- Stands between two neighbouring coils in a stator slot of a 200 V servo motor; the coils may belong to different phases.
- Coils are 0.6 mm apart, and the wire may bow by up to 0.2 mm on each side.
- Radii from the motor axis, in the slot's middle plane: the slot's steel floor is at 24.3 mm. The yoke's end face runs outward from there.
- The steel stack is 21 mm long. Coil heads stand 4.9 mm past each end and round away from the slot.
- It goes in from the rear after the coils are in place, between two films 0.3 mm apart, and must stay put until resin is cast round it.
- Winding at 90 °C. Quantity: 600,000 a year.

The bow of the wire leaves 0.6 − 2 × 0.2 = 0.2 mm, so the separator is a flat piece of 0.2 mm polyester film. A steel-rule die cuts it in one stroke, with nothing to fold.

It is 30 mm long and stands 4.5 mm past both ends of the stack, beyond the point where the coil heads start to curve apart. It reaches from 15 to 24.1 mm radius, just clear of the slot's floor.

At the rear end an ear runs out to 25.1 mm. It rests on the end face of the yoke, so the film hangs at the right depth without glue until the resin sets. The two leading corners are cut off by 1 mm to find the narrow gap between the films.

The part in CadQuery (millimetres):

```python
"""Phase separator."""

import cadquery as cq

SHEETS = 60
SHEET_T = 0.35
STACK = SHEETS * SHEET_T
FILM_T = 0.2
SEPARATOR_FROM, SEPARATOR_TO, SEPARATOR_EAR, SEPARATOR_OUT = 15, 24.1, 25.1, 4.5


def separator_outline():
    """x runs outward in the slot, y from the rear end of the stack, on which its ear rests."""
    return (
        cq.Sketch()
        .polygon([
            (SEPARATOR_FROM, -STACK - SEPARATOR_OUT),
            (SEPARATOR_TO, -STACK - SEPARATOR_OUT),
            (SEPARATOR_TO, 0),
            (SEPARATOR_EAR, 0),
            (SEPARATOR_EAR, SEPARATOR_OUT),
            (SEPARATOR_FROM, SEPARATOR_OUT),
            (SEPARATOR_FROM, -STACK - SEPARATOR_OUT),
        ])
        .vertices("<Y")
        .chamfer(1)
        .reset()
    )


separator = cq.Workplane("XY").placeSketch(separator_outline()).extrude(FILM_T)

result = separator
```
